The front half of a welding robot's forearm is a fixed hollow piece between the elbow housing and the wrist's reducer. Distances run forward from the housing's flat front face.

Rear: the housing has an 80 mm seat, 7 deep, eight M8 threads on a 114 circle (pairs at ±11° about each diagonal), and a 6 mm dowel straight below the axis at radius 57. Screws can only be reached from our side.

Front: the reducer enters from ahead. Its flange, 110 across, seats at 280, with a 90 mm pilot reaching back to 255 and eight M4 screws on a 102 circle. A lip seal, 115 × 12, closes the mouth, which ends at 330. A 35 mm tube turns on the axis, with a 48 mm hub from 233 on. The wrist's neck turns in the seal on a 95 mm journal, and its shoulder, 116 across, stands 2 mm ahead of the mouth; to zero the neck, a gauge key 4 wide goes in from straight below, into a slot in the neck and one in our piece.

Bending is at most 920 N m, twist 98 N m. Keep it light. 300 a year.

Light, hollow and wide at both ends points to a cored casting. At 300 a year I choose sand and A356.

The rear collar is 140 across and 17 thick. The M8 heads need room behind it, so four long flutes run into the skin, one for each pair. Each has a milled seat, 46 wide, and a screw can be laid in from the side. At the flutes the wall is 8 mm. Counting only the ring inside them, 92 by 76, the section modulus is 40,800 mm³, and 920 N m gives 23 MPa.

Toward the front the body swells to 154 across, round the reducer. Seat, pilot and seal bore are all turned from the front. The core leaves 3 mm of stock on seat and pilot.

A spigot, 6 long and 79.9 across, centres the rear, and the dowel sets the angle. A slot under the nose takes a gauge key for zeroing.

The model, in FreeCAD:

```python
"""Extension. X runs forward along the axis and Z up; the housing's front face, from which the brief counts, lies at x = 435."""

import math
import FreeCAD as App
import Part
from FreeCAD import Vector

ORIGIN = Vector(0, 0, 0)
X = Vector(1, 0, 0)
PITCH = {4: 0.7}
CLEAR = {8: 9}
STOCK = 3  # machining stock on the castings
LINK_PLAY = 0.1
LEAD = 0.5  # lead-in chamfer of seats, spigots and shafts
ZERO_WIDE = 4


def polar(radius, degrees):
    return radius * math.cos(math.radians(degrees)), radius * math.sin(math.radians(degrees))


def circle_of(count, pcd, x, start=0):
    """Evenly spaced points round the x axis; angles count from y."""
    return [Vector(x, *polar(pcd / 2, start + 360 * k / count)) for k in range(count)]


NECK_SEAL = (95, 115, 12)
COLLAR_X = 435
SPIGOT_D, SPIGOT_LONG, COLLAR_PCD, COLLAR_THICK = 80, 6, 114, 17
COLLAR_SCREWS = [p for side in (-11, 11) for p in circle_of(4, COLLAR_PCD, COLLAR_X, 45 + side)]
NOSE_X, J4_SEAT_X = 765, 715
EXTENSION_SKIN = [(70, 448), (66, 456), (69, 640), (77, 690, 60), (77, 735, 25), (64, NOSE_X + STOCK)]  # radius, x
FLUTE_R, FLUTE_OUT, FLUTE_RUN = 55, 101, (560, 700)
FLUTE_SEAT = (46, 12, 49)  # milled seat for each pair of screw heads: wide, long, radius of its floor
J4_PILOT = 90
J4_FLANGE = 110
J4_PCD = 102
J4_X = (668, 690, 733, 748)


def outline(points):
    """A polygon of (radius, x); a third number rounds that corner."""
    corners = [Vector(p[1], 0, p[0]) for p in points]
    stops = []
    for k, p in enumerate(points):
        corner = corners[k]
        if len(p) > 2:
            back = (corners[k - 1] - corner).normalize()
            ahead = (corners[(k + 1) % len(points)] - corner).normalize()
            half = back.getAngle(ahead) / 2
            run = p[2] / math.tan(half)
            middle = corner + (back + ahead).normalize() * (p[2] / math.sin(half) - p[2])
            stops.append((corner + back * run, middle, corner + ahead * run))
        else:
            stops.append((corner, None, corner))
    edges = []
    for (enter, middle, leave), following in zip(stops, stops[1:] + stops[:1]):
        if middle is not None:
            edges.append(Part.Arc(enter, middle, leave).toShape())
        edges.append(Part.LineSegment(leave, following[0]).toShape())
    return Part.Face(Part.Wire(edges))


def spin(points):
    """Revolves an outline of (radius, x) about the x axis."""
    return Part.makeSolid(outline(points).revolve(ORIGIN, X, 360))


def drill(kind, at, up, d, depth):
    r = d / 2
    profile = [(0, 0), (r, 0), (r, -depth)]
    if kind in ("tapped", "reamed blind"):
        # how deep the drill's full diameter goes under a blind thread or reamed hole
        deep = depth + (3 * PITCH[d] if kind == "tapped" else 2)
        core = (round(d - PITCH[d] + 0.01, 1) if kind == "tapped" else d - 0.2) / 2
        profile += [(core, -depth), (core, -deep), (0, -deep - core * math.tan(math.radians(20)))]
    else:
        profile += [(0, -depth)]
    tool = spin(profile)
    return [tool.transformed(App.Placement(p, App.Rotation(X, up)).toMatrix()) for p in at]


FLUTE_ANGLES = (45, 135, 225, 315)
SPIGOT_X = COLLAR_X - SPIGOT_LONG
NOSE_BORE = [(NECK_SEAL[1] / 2 + LEAD, NOSE_X), (NECK_SEAL[1] / 2, NOSE_X - LEAD), (NECK_SEAL[1] / 2, NOSE_X - 13), (J4_FLANGE / 2 + 1, NOSE_X - 13), (J4_FLANGE / 2 + 1, J4_SEAT_X),
             (J4_PILOT / 2 + LEAD, J4_SEAT_X), (J4_PILOT / 2, J4_SEAT_X - LEAD), (J4_PILOT / 2, J4_X[1])]
SPIGOT = [((SPIGOT_D - LINK_PLAY) / 2 - LEAD, SPIGOT_X), ((SPIGOT_D - LINK_PLAY) / 2, SPIGOT_X + LEAD), ((SPIGOT_D - LINK_PLAY) / 2, COLLAR_X), (75, COLLAR_X)]


def extension_skin():
    """The extension as the pattern shapes it, with four flutes for its screws; it parts on y = 0."""
    skin = spin([(0, SPIGOT_X - 10), (SPIGOT_D / 2 + STOCK, SPIGOT_X - 10), (SPIGOT_D / 2 + STOCK, COLLAR_X - 4), (EXTENSION_SKIN[0][0], COLLAR_X - 2), *EXTENSION_SKIN, (62, NOSE_X + 8), (0, NOSE_X + 8)])
    skin = skin.rotated(ORIGIN, X, 45)  # the seam runs along a flute
    start = COLLAR_X + COLLAR_THICK + 1.5
    flute = spin([(0, start - 2), (FLUTE_R, start + 1.5), (FLUTE_R, FLUTE_RUN[0], 200), (FLUTE_R - 34, FLUTE_RUN[1]), (0, FLUTE_RUN[1])])
    flute = flute.translated(Vector(0, 0, FLUTE_OUT))
    for angle in FLUTE_ANGLES:
        skin = skin.cut(flute.rotated(ORIGIN, X, angle - 90))
    return skin


def extension_room():
    wide, pilot = J4_FLANGE / 2 + 1 - STOCK, J4_PILOT / 2 - STOCK
    return spin([(0, SPIGOT_X - 5), (34, SPIGOT_X - 5), (34, COLLAR_X + 10), (38, COLLAR_X + 25), (38, 570), (58, 668, 10), (58, 690, 4), (pilot, 697), (pilot, J4_SEAT_X + STOCK),
                 (wide, J4_SEAT_X + STOCK), (wide, NOSE_X + 5), (0, NOSE_X + 5)])


def flute_seat(angle):
    """The cut for one milled screw seat, from its floor outward."""
    wide, long, floor = FLUTE_SEAT
    seat = Part.makeBox(long, wide, 30, Vector(COLLAR_X + COLLAR_THICK, -wide / 2, floor))
    corners = [e for e in seat.Edges if e.BoundBox.ZLength > 29]
    return seat.makeFillet(4.5, corners).rotated(ORIGIN, X, angle - 90)


def nose_zero():
    """The zero slot, open at the nose."""
    run, deep = 11, 12
    end = Vector(NOSE_X + 3 - run, 0, -61 - deep)
    slot = Part.makeBox(run, ZERO_WIDE, deep, end - Vector(0, ZERO_WIDE / 2, 0))
    return slot.fuse(Part.makeCylinder(ZERO_WIDE / 2, deep, end)).removeSplitter()


extension = extension_skin()
extension = extension.cut(extension_room())
extension = extension.cut(spin([(0, SPIGOT_X), *SPIGOT, (75, SPIGOT_X - 20), (0, SPIGOT_X - 20)]))
extension = extension.cut(spin([(0, NOSE_X + 20), (80, NOSE_X + 20), (80, NOSE_X), *NOSE_BORE, (0, J4_X[1])]))
for angle in FLUTE_ANGLES:
    extension = extension.cut(flute_seat(angle))

holes = drill("drilled", COLLAR_SCREWS, -X, CLEAR[8], COLLAR_THICK)  # collar screws
holes += drill("reamed blind", [Vector(COLLAR_X, 0, -COLLAR_PCD / 2)], -X, 6, 9)  # collar dowel
holes += drill("tapped", circle_of(8, J4_PCD, J4_SEAT_X), X, 4, 11)  # J4 case screws
for hole in holes:
    extension = extension.cut(hole)
extension = extension.cut(nose_zero())

result = extension
Part.show(result)
```
